A dispenser fills 96-well plates row by row. Each of its six buffers has its own bar, which shares the flow among twelve nozzles. Design this bar.

Positions are from the middle of the bar's axis.

- Nozzles: steel tubes, outside 1.6 mm, bore 0.6 mm, 16 mm long, at 9 mm pitch along the bar. They point down, with their tips 17.5 mm below the axis.
- Supply: an adapter with an M4 male thread, 3.5 mm long, brazed in on top at the middle. 0.5 ml/s, at most 1 bar.
- Each well must get its share within 10%.
- The bar hangs between two cheeks 122 mm apart. Each has a 4.2 mm hole on the axis; one also has 2.1 mm holes 4 mm above and below it, to aim the nozzles at wells 6.8 mm across.
- The next bar is 14 mm away.
- It carries salt buffers and is flushed with water and ethanol.
- 900 bars a year.

The bar must feed twelve nozzles evenly, so its own resistance has to be small beside theirs. With a 3 mm bore fed from the middle, water loses about 3 Pa on the way to the end nozzle. The nozzle itself takes 32 x 0.001 x 0.016 x 0.147 / 0.0006² = 210 Pa. Evenness still has to be measured.

Thick-walled tube of 12 mm leaves 2 mm to the next bar. Its 4.5 mm wall gives each nozzle a long seat. The seats are 1.65 mm, a gap of 0.025 mm all round for brazing.

Both ends are tapped M4 for brazed studs, which close the bore and hold the bar in its cheeks. Two 1.98 mm holes in one end take pressed 2 mm pins. With 0.05 mm of play at 4 mm radius, the nozzle tips can swing about 0.2 mm, little in a 6.8 mm well.

Stainless 316 withstands salt buffers and can be brazed. Sawn tube brings the long bore ready-made; only cross holes and ends are drilled, in a jig.

The model, in CadQuery:

```python
"""Manifold."""

import cadquery as cq

PITCH = 9
COLUMNS = 12
BAR_D = 12
BAR_BORE = 3
BAR_L = 122
NOZZLE_SEAT = 1.65
INLET_THREAD = 7
BAR_THREAD = 8.5
BAR_PIN_Z, BAR_PIN_IN, BAR_PIN_SEAT = (-4, 4), 4, 1.98  # two pins in the inner cheek aim each bar's nozzles
COARSE = {3: 0.5, 4: 0.7, 5: 0.8, 6: 1, 8: 1.25, 10: 1.5}


def facing(point, way):
    return cq.Plane(origin=point, xDir=(0, 1, 0), normal=way).location


BAR_ENDS = [facing((s * BAR_L / 2, 0, 0), (s, 0, 0)) for s in (-1, 1)]
BAR_PINS = [facing((BAR_L / 2, 0, z), (1, 0, 0)) for z in BAR_PIN_Z]


def turned(*profile):
    return cq.Workplane("XZ").polyline(profile).close().revolve(360, (0, 0), (0, 1))


def cut_at(body, tool, places):
    for place in places:
        body = body.cut(tool.val().moved(place))
    return body


def tap(body, d, depth, places):
    """A thread of that depth below each place, with its core hole and drill point."""
    core, floor = (d - COARSE[d]) / 2, -depth - 2 * COARSE[d]
    tool = turned((0, 0), (d / 2, 0), (d / 2, -depth), (core, -depth), (core, floor), (0, floor - 0.6 * core))
    return cut_at(body, tool, places)


def blind(body, d, depth, places):
    """A hole of that depth below each place, with its drill point."""
    tool = turned((0, 0), (d / 2, 0), (d / 2, -depth), (0, -depth - 0.3 * d))
    return cut_at(body, tool, places)


bar = cq.Workplane("YZ").circle(BAR_D / 2).circle(BAR_BORE / 2).extrude(BAR_L / 2, both=True)
bar = tap(bar, 4, BAR_THREAD, BAR_ENDS)
bar = blind(bar, BAR_PIN_SEAT, BAR_PIN_IN + 1, BAR_PINS)
bar = tap(bar, 4, INLET_THREAD, [cq.Location((0, 0, BAR_D / 2))])

nozzles = cq.Workplane("XY").rarray(PITCH, 1, COLUMNS, 1).circle(NOZZLE_SEAT / 2).extrude(-BAR_D)

result = bar.cut(nozzles)
```
